This is one half of a hinge under the middle seam of a folding table, and the same part must serve both halves. It fixes to the underside of a 10 mm wooden panel. Take the seam at the underside as datum: the pivot is a 5 mm rivet shoulder 40 mm straight down. A 1 mm washer, centred on the hinge's middle plane, separates the two lugs.

Loads try to pull the halves apart with about 275 N at the pivot. The hinge turns 180°. When the table is folded, another panel's edge stands 10 mm in from the seam at depths of 30 to 40 mm, and a leg socket, 4 mm below the wood, begins 44.5 mm in. Expect dew and spills. Annual quantity: 80,000.

A pull 40 mm below the wood tries to peel the leaf's far end off the panel: 275 × 40 / 38 = 290 N. A toe beyond the upright therefore puts one end screw on each side of it to share this, and the flange does not pry. The flange stops at 44 mm, just short of the socket.

The leaf is 2 mm S355MC strip, made in a progressive die and nickel-plated. That grade bears the 2 mm bend radius. A round-ended relief separates the bend from the toe.

The upright stands on the hinge's middle plane, and a joggle moves the eye 1.5 mm aside, so two identical leaves lap with the washer between them. The eye's 8.5 mm radius clears the folded panel. The 5.2 mm rivet hole and 4.1 mm screw holes are each set off by 0.1 mm, so they already bear when the top is flat.

The part in OpenSCAD (millimetres):

```openscad
// Centre leaf.

$fn = 96;

PANEL_T = 10;
SCREW_D = 3.9;
LEAF_HOLE = 4.1;
OUTER_DROP = 15;
CENTRE_DROP = 2 * OUTER_DROP + PANEL_T;
CENTRE_EYE_R = 8.5;
SHOULDER = 24;
SLOPE = 40;
SHEET = 2;
TOOL_HOLE = 2;
TOOL_HOLE_AT = [-3, -17];
RIVET_D = 5;
RIVET_HOLE = 5.2;
WASHER_T = 1;
LEAF_START = 1;
LEAF_RIB = 8;
SCREW_LINE = 9;
SHEET_R = 3;
CENTRE_LEAF_L = 44;  // it ends short of the folded socket
CENTRE_LEAF_W = 20;
CENTRE_SCREWS = [13, 26, 39];
CENTRE_UPRIGHT_L = 32;
TOE_W = 10;  // a toe puts one end screw on each side of the upright
TOE_SCREW = 5;
RELIEF = 4.5;
CENTRE_NECK = 9.5;
NECK_R = 1;
HEEL_DROP = 3.5;
HEEL_R = 6;
EYE_X = (RIVET_HOLE - RIVET_D) / 2;
EYE_Y = (SHEET + WASHER_T) / 2;
HOLE_SET = (SCREW_D - LEAF_HOLE) / 2;
BEND_END = -2 * SHEET;
JOGGLE_AT = [19, -15.5];
JOGGLE_BEND = 25;
JOGGLE_LEAN = 20;
CENTRE_TIP = CENTRE_DROP + CENTRE_EYE_R;
CENTRE_UPRIGHT = [
    [LEAF_START, BEND_END, 0],
    [LEAF_START, -CENTRE_NECK, NECK_R],
    [-CENTRE_EYE_R, -CENTRE_NECK - HEEL_DROP, HEEL_R],
    [-CENTRE_EYE_R, -CENTRE_TIP, CENTRE_EYE_R],
    [CENTRE_EYE_R, -CENTRE_TIP, CENTRE_EYE_R],
    [CENTRE_EYE_R, -SHOULDER, SHEET_R],
    [CENTRE_EYE_R + (SHOULDER - LEAF_RIB) / tan(SLOPE), -LEAF_RIB, SHEET_R],
    [CENTRE_UPRIGHT_L, -LEAF_RIB, SHEET_R],
    [CENTRE_UPRIGHT_L, BEND_END, 0]
];
CENTRE_TOE = [
    [CENTRE_UPRIGHT_L, RELIEF, 0.4 * SHEET],
    [CENTRE_UPRIGHT_L + SHEET, RELIEF, 0.4 * SHEET],
    [CENTRE_UPRIGHT_L + SHEET, -TOE_W, SHEET_R],
    [CENTRE_LEAF_L, -TOE_W, SHEET_R]
];
CENTRE_HOLES = [
    for (x = CENTRE_SCREWS) [x, SCREW_LINE],
    [CENTRE_SCREWS[2], -TOE_SCREW]
];
EPS = 0.1;

function xy(corner) = [corner[0], corner[1]];
function unit(v) = v / norm(v);

// Points of the arc of radius r that rounds the corner at p.
function corner_arc(before, p, after, r) =
    let (
        u = unit(before - p),
        v = unit(after - p),
        turn = 180 - acos(u * v),
        side = sign(cross(-u, v)),
        inward = unit(u + v),
        centre = p + inward * r / cos(turn / 2),
        middle = atan2(-inward[1], -inward[0]),
        steps = ceil($fn * turn / 360)
    )
    [for (i = [0 : steps])
        let (a = middle + side * turn * (i / steps - 0.5))
        centre + r * [cos(a), sin(a)]];

// A polygon of [x, y, corner radius].
module rounded(corners) {
    n = len(corners);
    polygon([
        for (i = [0 : n - 1])
            let (p = xy(corners[i]), r = corners[i][2])
            each r > 0
                ? corner_arc(xy(corners[(i + n - 1) % n]), p, xy(corners[(i + 1) % n]), r)
                : [p]
    ]);
}

// The screwed flange and its bend, for an upright whose middle lies at y = 0.
module leaf_flange(upright_l, length, width, holes, toe) {
    half = SHEET / 2;
    flat = 1.5 * SHEET;

    difference() {
        union() {
            // bend
            translate([LEAF_START, 0, 0])
                rotate([90, 0, 90])
                    linear_extrude(upright_l - LEAF_START)
                        rounded([
                            [width / 2, 0, 0], [-half, 0, 2 * SHEET], [-half, BEND_END - 0.5, 0],
                            [half, BEND_END - 0.5, 0], [half, -SHEET, SHEET], [width / 2, -SHEET, 0]
                        ]);

            // plate
            translate([0, 0, -SHEET])
                linear_extrude(SHEET)
                    rounded([
                        [LEAF_START, flat, 0], [upright_l, flat, 0], each toe,
                        [length, width, SHEET_R], [LEAF_START, width, SHEET_R]
                    ]);
        }
        for (p = holes)
            translate([p[0] + HOLE_SET, p[1], -SHEET - EPS])
                cylinder(d = LEAF_HOLE, h = SHEET + 2 * EPS);
    }
}

module profile() {
    difference() {
        rounded(CENTRE_UPRIGHT);
        translate([EYE_X, -CENTRE_DROP]) circle(d = RIVET_HOLE);
        translate(TOOL_HOLE_AT) circle(d = TOOL_HOLE);
    }
}

module joggled_sheet() {
    run = EYE_Y / tan(JOGGLE_BEND);
    half = SHEET / 2;
    mitre = half * tan(JOGGLE_BEND / 2);
    rounded([
        [-half, CENTRE_TIP, 0], [-half, run / 2 - mitre, 2 * SHEET],
        [EYE_Y - half, -run / 2 - mitre, SHEET], [EYE_Y - half, -CENTRE_TIP, 0],
        [EYE_Y + half, -CENTRE_TIP, 0], [EYE_Y + half, -run / 2 + mitre, 2 * SHEET],
        [half, run / 2 + mitre, SHEET], [half, CENTRE_TIP, 0]
    ]);
}

module upright() {
    intersection() {
        rotate([90, 0, 0])
            linear_extrude(4 * SHEET, center = true)
                profile();
        translate([JOGGLE_AT[0], 0, JOGGLE_AT[1]])
            rotate([0, JOGGLE_LEAN, 0])
                rotate([90, 0, 90])
                    linear_extrude(2 * CENTRE_LEAF_L, center = true)
                        joggled_sheet();
    }
}

union() {
    upright();
    leaf_flange(CENTRE_UPRIGHT_L, CENTRE_LEAF_L, CENTRE_LEAF_W, CENTRE_HOLES, CENTRE_TOE);
}
```
